Two parallel arms in a breaker's spring drive swing together through 35° at each operation. They need a common shaft.

All positions are from the rear plate's inner face. The plates are 5 mm steel with 10 mm reamed bores, their inner faces 99 mm apart. The arms are 4 mm thick with 12 mm bores. One occupies 38.6 to 42.6 mm, the other 63.4 to 67.4. They must stay square and keep that distance, because a roller and two links run between their far ends.

The drive's peak torque of 85 N m at a 60 mm lever gives 1,400 N. Assume that the shaft takes all of it, shared by both arms, in any direction. Movement is quick but rare. Greased, indoors. 600 a year.

The arms' spacing is best held by the shaft itself. It is turned from C45, with a 16 mm collar from 42.6 to 63.4 mm, and each arm is pressed on from its own end against that collar. The seats are 12.03 mm for the 12 mm bores. Outside them the shaft drops to 11.5 mm, so an arm slides freely until its last few millimetres.

At both ends, 9.95 mm journals run in the plates. Their shoulders leave 0.1 mm of play at each plate.

With 700 N on each arm, the rear bearing takes about 650 N. The highest stress is where the 11.5 mm part meets the rear seat: 650 N × 40 mm = 26 N m, or 175 MPa. C45 bears that. The shaft is zinc-plated except on its fits.

CAD program (FreeCAD, mm):

```python
"""Rocker shaft, along z. The rear plate's inner face is on z = 61, and the front plate lies toward +z."""

import FreeCAD as App
import Part
from FreeCAD import Vector

TIGHT, RUN = 0.03, 0.05  # what a shaft has over or under its reamed hole
PLATE_T = 5
REAR_Z = 56
FRONT_Z = 160
REAR_IN, FRONT_OUT = REAR_Z + PLATE_T, FRONT_Z + PLATE_T
PIVOT_D = 10
CAM_Z = 108
CAM_T = 12
LINK_T = 4


def turn(points):
    """Revolves a half section of (diameter, z) about z."""
    corners = [Vector(d / 2, 0, z) for d, z in points]
    section = Part.Face(Part.makePolygon(corners + corners[:1]))
    return section.revolve(Vector(0, 0, 0), Vector(0, 0, 1), 360)


def shaft(start, *steps, lead=0.5):
    """Revolves a stepped shaft from z = start through steps of (diameter, end), with both ends chamfered."""
    points, z = [], start
    for d, end in steps:
        points += [(d, z), (d, end)]
        z = end
    first, last = steps[0][0], steps[-1][0]
    return turn([(0, start), (first - 2 * lead, start), (first, start + lead), *points[1:-1], (last, z - lead), (last - 2 * lead, z), (0, z)])


LINKS_Z = (CAM_Z - 0.2 - LINK_T, CAM_Z + CAM_T + 0.2)
ROCKERS_Z = (LINKS_Z[0] - 0.2 - LINK_T, LINKS_Z[1] + LINK_T + 0.2)


def make_rocker_shaft():
    return shaft(REAR_Z - 1, (PIVOT_D - RUN, REAR_IN + 0.1), (11.5, ROCKERS_Z[0] - 1), (12 + TIGHT, ROCKERS_Z[0] + LINK_T), (16, ROCKERS_Z[1]),
                 (12 + TIGHT, ROCKERS_Z[1] + LINK_T + 1), (11.5, FRONT_Z - 0.1), (PIVOT_D - RUN, FRONT_OUT + 1))


result = make_rocker_shaft()
Part.show(result)
```
